A coil spring that throws a switch's cam needs a strut to keep it straight, carry its fixed end and stop the cam at the end of each throw. The strut swings 18° to either side on an 8 mm post, and from the post's axis the spring (21 mm outside, 13.6 mm inside) starts at 5.7 mm, the cam's 6.5 mm pin moves between 62 mm and 77.7 mm, where it must be stopped, and the 13.9 mm cam shaft is centred at 92 mm. The spring pushes with 300 to 985 N through a sliding seat with a 13.3 x 2.9 mm opening, the cam's two plates leave a gap of 3 mm, the cam arrives with part of the spring's 10 J, and 20,000 struts are needed a year.

A flat strip does all three jobs and fits between the cam plates. It is 2.5 mm thick and 13 mm wide, so it runs inside the coil and through the seat with little play.

At the post it widens to two shoulders across the spring's full 21 mm. They take the 985 N and pass it to the post through an 8.2 mm eye, so the long part isn't squeezed.

A slot 7.3 mm wide lets the cam's pin travel and ends where the pin has to stop. At rest the spring pulls the two strips beside it with 300 / (2 x 2.85 x 2.5) = 21 MPa, which leaves a reserve for the blow. The wall beyond the slot is 3.7 mm; a longer end would soon touch the shaft, as only about 0.4 mm remains when the strut points at it.

It is pierced and blanked from C45 strip, then quenched and tempered, because soft steel would be hammered out at the slot's end. Zinc plating comes last.

CAD program (FreeCAD, mm):

```python
"""Spring guide. Its eye swings on the anchor post. The end of its slot stops the cam's guide pin at OFF and ON, so the caged spring leaves the shaft free."""

import math
import FreeCAD as App
import Part
from FreeCAD import Vector

PLAY = 0.2
CAM_THROW = 106
CAM_R = 30
CAM_DROOP = 12
CAM_TIP_D = 13
GUIDE_PIN_D = 6.5
POST_D = 8
ANCHOR_R = 92
GUIDE_T = 2.5
GUIDE_W = 13
GUIDE_SLOT = 7.3
GUIDE_SHOULDER = 5.7
SEAT_T = 3


def polar(r, angle):
    a = math.radians(angle)
    return Vector(r * math.cos(a), r * math.sin(a), 0)


ANCHOR = polar(ANCHOR_R, -CAM_DROOP)
CAM_ANGLE = CAM_THROW / 2 - CAM_DROOP
SPRING_PIN = polar(CAM_R, CAM_ANGLE)
SPRING_SPAN = SPRING_PIN.distanceToPoint(ANCHOR)
DRIVE_SPRING = (3.7, 21, 8.5, 69.5, SPRING_SPAN - GUIDE_SHOULDER - SEAT_T - CAM_TIP_D / 2)


def outline(corners):
    """A plate, GUIDE_T thick, on a polygon of (x, y) or (x, y, corner radius)."""
    points = [Vector(c[0], c[1], -GUIDE_T / 2) for c in corners]
    solid = Part.Face(Part.makePolygon(points + points[:1])).extrude(Vector(0, 0, GUIDE_T))
    for x, y, r in (c for c in corners if len(c) == 3):
        corner = Vector(x, y, 0)
        edges = [e for e in solid.Edges if e.CenterOfMass.distanceToPoint(corner) < 1e-4]
        solid = solid.makeFillet(r, edges)
    return solid


def about_x(half):
    return half + [(c[0], -c[1], *c[2:]) for c in reversed(half)]


near, far = ANCHOR_R - CAM_R - GUIDE_SLOT / 2, SPRING_SPAN + GUIDE_PIN_D / 2
guide = outline(about_x([(-8, 7, 6), (GUIDE_SHOULDER, DRIVE_SPRING[1] / 2, 1), (GUIDE_SHOULDER, GUIDE_W / 2), (far + 3.7, GUIDE_W / 2, 6)]))
eye = Part.makeCylinder((POST_D + PLAY) / 2, GUIDE_T + 2, Vector(0, 0, -GUIDE_T / 2 - 1))
slot = outline(about_x([(near, GUIDE_SLOT / 2, GUIDE_PIN_D / 2), (far, GUIDE_SLOT / 2, GUIDE_PIN_D / 2)]))

result = guide.cut(eye).cut(slot)
Part.show(result)
```
